- Closes the underside of a drone's motor mount and cools the speed controller inside it.
- Datum: the rotor's axis, x pointing outward along the arm.
- The mount's flat underside is 57 mm wide at x = -52, 86 mm from x = -26 to 20, and narrows to 38 mm at x = 45. The corners are rounded.
- M3 threads at x = -54, y = ±24.5, and at x = 29.5, y = ±28.
- A spray fitting occupies the underside inboard of x = -58.3.
- The controller is a potted block, 64 x 40 x 17 mm and 75 g, centred on the axis. It needs a flat, heat-conducting bed.
- Spray and rinse water outside; some also runs in from above, through three 16 mm holes in the mount's roof. The rotor's air flows past.
- 1,200 a year.

Heat decides the material: the controller lies flat on this lid, so most of its warmth leaves through it. A flat sheet of 5052 aluminium, 1 mm thick, spreads it over about 75 cm² in the rotor's air. The controller is glued straight onto it, and at 75 g it asks little strength of the sheet.

The outline follows the mount's edge, so no lip catches spray. It ends straight at x = -58, leaving 0.3 mm to the spray fitting, and either piece can come off alone. Four 3.4 mm holes clear the M3 screws. With no bends or formed edges, the piece is only laser-cut, tumbled and anodised black. Taking out four screws frees the lid with the controller on it, as far as the leads allow.

An 8 mm hole at x = 38, y = 0 drains the lid. Without it, water that comes in through the roof can stand 4 mm deep round the controller before it spills into the arm. A 5 mm hole is too small: surface tension can hold about that depth of clean water over it. Over 8 mm only a thin film can stay, until the arm is folded. The hole lies 2 mm clear of the controller and at the low end when the arm hangs folded.

The model, in FreeCAD:

```python
"""Mount cover. Closes the mount and carries the controller's heat away."""

import FreeCAD as App
import Part
from FreeCAD import Vector

ROTOR_X = 470  # hinge face to the rotor axis
CLEAR = {3: 3.4, 4: 4.5, 5: 5.5}
HEAD_L = 14
TUBE_L = 404
NECK_END = -78
NECK_START = HEAD_L + TUBE_L - ROTOR_X
NECK_Y = 28.5
MOUNT_PLAN = [(NECK_END, NECK_Y), (NECK_START, NECK_Y), (-26, 43), (20, 43), (45, 19)]
MOUNT_CLAMPS = [(x, y) for x in (-72, -62) for y in (-24.5, 24.5)]
COVER_T = 1
COVER_LOBES = [(29.5, 28), (29.5, -28)]
COVER_TAIL = -58
COVER_SCREWS = [(COVER_TAIL + 4, y) for _, y in MOUNT_CLAMPS[:2]] + COVER_LOBES
DRAIN_X, DRAIN_D = 38, 8  # between the controller and the mount's outer wall; wide enough for water to fall through


def mount_outline(height):
    points = [Vector(x, -y, 0) for x, y in MOUNT_PLAN] + [Vector(x, y, 0) for x, y in reversed(MOUNT_PLAN)]
    outline = Part.Face(Part.makePolygon(points + points[:1])).extrude(Vector(0, 0, height))
    corners = [e for e in outline.Edges if e.BoundBox.ZLength > height / 2]
    outline = outline.makeFillet(12, [e for e in corners if e.CenterOfMass.x > NECK_END + 1])
    corners = [e for e in outline.Edges if e.BoundBox.ZLength > height / 2]
    return outline.makeFillet(4, [e for e in corners if e.CenterOfMass.x < NECK_END + 1])


cover = mount_outline(COVER_T)
cover = cover.cut(Part.makeBox(60, 100, COVER_T, Vector(COVER_TAIL - 60, -50, 0)))
for x, y in COVER_SCREWS:
    cover = cover.cut(Part.makeCylinder(CLEAR[3] / 2, COVER_T, Vector(x, y, 0)))
cover = cover.cut(Part.makeCylinder(DRAIN_D / 2, COVER_T, Vector(DRAIN_X, 0, 0)))

result = cover
Part.show(result)
```
